- Turning end of an underwater wrist; it carries two jaws and guides the rod that works them.
- Datum: the front face of the front wrist bearing, on the axis; forward is positive.
- Bearings: two 6804 with a spacer, 20 mm bore, from -22 to 0 mm. A housing with an M20 x 1 thread, from -22 to -32 mm, clamps them.
- Seal: fixed bore 23 mm, from 0.5 to 8.5 mm; O-ring 19.5 x 2 mm.
- Rod: 9.95 mm, stroke 7 mm forward, O-rings at 23 and 26 mm when shut. Behind it are a nut 14 mm across and a buffer, whose front is at 14 mm when shut. The buffer gives 0.5 mm under the motor's 400 N at the open stop.
- Upright 6 mm cross pin in the rod, at 37.5 mm when shut.
- Jaws: upright 5 mm pins at 41 mm, 14 mm to each side. Each jaw has a pair of levers; the closer pair is 15 mm apart inside, and all swing back to 31.9 mm.
- Loads: 430 N rod pull, 623 N from the water, 2.2 N m roll, 10 N m when the housing is set on its thread.
- 15 bar, fresh and sea water. 100 a year.

Making spindle and head in one piece removes a joint that would need its own seal. Spindle and bores are turned in one chucking, so the rod and the wrist share an axis. Tongue, slot and pivots are then milled.

The spindle is 20 mm outside and 14.4 mm inside, for the nut. Its thinnest section, at the thread's undercut, has 109 mm² and sees 4 MPa from the rod's 430 N. Setting the housing at 10 N m loads it more: about 10 / (0.2 x 0.020) = 2500 N of tension, or 23 MPa, and at most 12 MPa of torsion. Together these make 31 MPa, against a yield point of 276 MPa for 6061-T6. 6061 suffices, black anodised against the sea.

The bore narrows to 10 mm for the rod's O-rings. The step, at 21 mm, meets the buffer after 7 mm.

The head is 40 mm across, and its front is cut to a tongue 14.8 mm thick that the closer pair of levers straddles with 0.1 mm on each side. A 6.1 mm slot, open at the front, guides the cross pin, keeps the rod from turning and ends the closing stroke. After 7 mm its floor lies 0.45 mm ahead of the front O-ring's groove. The buffer's give can use that up, so the seal is to be checked at the open stop.

CAD program (FreeCAD, mm):

```python
"""Jaw head. z runs forward and y up; the brief's datum lies at z = 69. STARBOARD names -y, which points down here."""

import FreeCAD as App
import Part
from FreeCAD import Vector

SIDES = (-1, 1)
STARBOARD = Vector(0, -1, 0)
SLIP = 0.05  # radial play of the sealed land in its bore, off the land
SEAL_GROOVE_W = 2.7
WRIST_TO = 77.5
WRIST_GAP = 1
WRIST_BEARING_Z = (47, 62)
WRIST_BEARING_W = 7
SPINDLE_D, SPINDLE_NECK = 20, 23
SPINDLE_END = 37.5
UNDERCUT = 1.8
HEAD_D, HEAD_FACE, TONGUE_TO, TONGUE_T = 40, 100.5, 115, 14.8
STROKE = 7
NUT_TO = 80
BUFFER_T = 3
PUSH_D = 10
PUSH_MOUTH = 10.8
NUT_ROOM = 14.4
PIVOT_Z, PIVOT_Y, PIN_D, CROSS_PIN_D = 110, 14, 5, 6
CROSS_PIN_Z = PIVOT_Z - STROKE / 2


def profile(*path):
    """The half section (radius, z) of a turned piece."""
    points = [Vector(r, 0, z) for r, z in (*path, path[0])]
    return Part.Face(Part.makePolygon(points))


def groove(r, root, start, end):
    return (r, start), (root, start), (root, end), (r, end)


def block(x, y, z):
    """A box between the two values of each axis."""
    return Part.makeBox(*(abs(span[1] - span[0]) for span in (x, y, z)), Vector(min(x), min(y), min(z)))


WRIST_SHOULDER, WRIST_SEAL_Z, OPEN_STOP = WRIST_BEARING_Z[1] + WRIST_BEARING_W, 72, NUT_TO + BUFFER_T + STROKE


def jaw_head_blank():
    r, ring, neck, stop, land = SPINDLE_D / 2, WRIST_BEARING_Z[0], WRIST_TO + WRIST_GAP, OPEN_STOP, SPINDLE_NECK / 2 - SLIP
    outside = ((r - 0.6, SPINDLE_END), (r, SPINDLE_END + 0.6), *groove(r, r - 0.7, ring - UNDERCUT, ring),
               (r, WRIST_SHOULDER), (land, WRIST_SHOULDER),
               *groove(land, land - 1.7, WRIST_SEAL_Z, WRIST_SEAL_Z + SEAL_GROOVE_W), (land, neck),
               (HEAD_D / 2 - 0.8, neck), (HEAD_D / 2, neck + 0.8),
               (HEAD_D / 2, TONGUE_TO - 2.5), (HEAD_D / 2 - 2.5, TONGUE_TO))
    inside = ((PUSH_D / 2, TONGUE_TO), (PUSH_D / 2, stop + 0.7), (PUSH_MOUTH / 2, stop), (NUT_ROOM / 2, stop),
              (NUT_ROOM / 2, SPINDLE_END + 0.3), (NUT_ROOM / 2 + 0.3, SPINDLE_END))
    return profile(*outside, *inside).revolve(Vector(0, 0, 0), Vector(0, 0, 1), 360)


def cross_pin_slot():
    r, y, top = (CROSS_PIN_D + 0.1) / 2, -TONGUE_T, TONGUE_TO + CROSS_PIN_D
    a, b = Vector(-r, y, CROSS_PIN_Z), Vector(r, y, CROSS_PIN_Z)
    c, d = Vector(r, y, top), Vector(-r, y, top)
    wire = Part.Wire([
        Part.Arc(a, Vector(0, y, CROSS_PIN_Z - r), b).toShape(),
        Part.LineSegment(b, c).toShape(),
        Part.LineSegment(c, d).toShape(),
        Part.LineSegment(d, a).toShape(),
    ])
    return Part.Face(wire).extrude(Vector(0, 2 * TONGUE_T, 0))


def make_jaw_head():  # one piece with the wrist's spindle
    head = jaw_head_blank()
    for s in SIDES:
        head = head.cut(block((-HEAD_D, HEAD_D), (s * TONGUE_T / 2, s * HEAD_D), (HEAD_FACE, TONGUE_TO)))
    head = head.cut(cross_pin_slot())  # the cross pin runs here and keeps the rod from turning
    for s in SIDES:
        head = head.cut(Part.makeCylinder(PIN_D / 2, TONGUE_T + 3, Vector(s * PIVOT_Y, TONGUE_T / 2, PIVOT_Z), STARBOARD))
    return head.removeSplitter()


result = make_jaw_head()
Part.show(result)
```
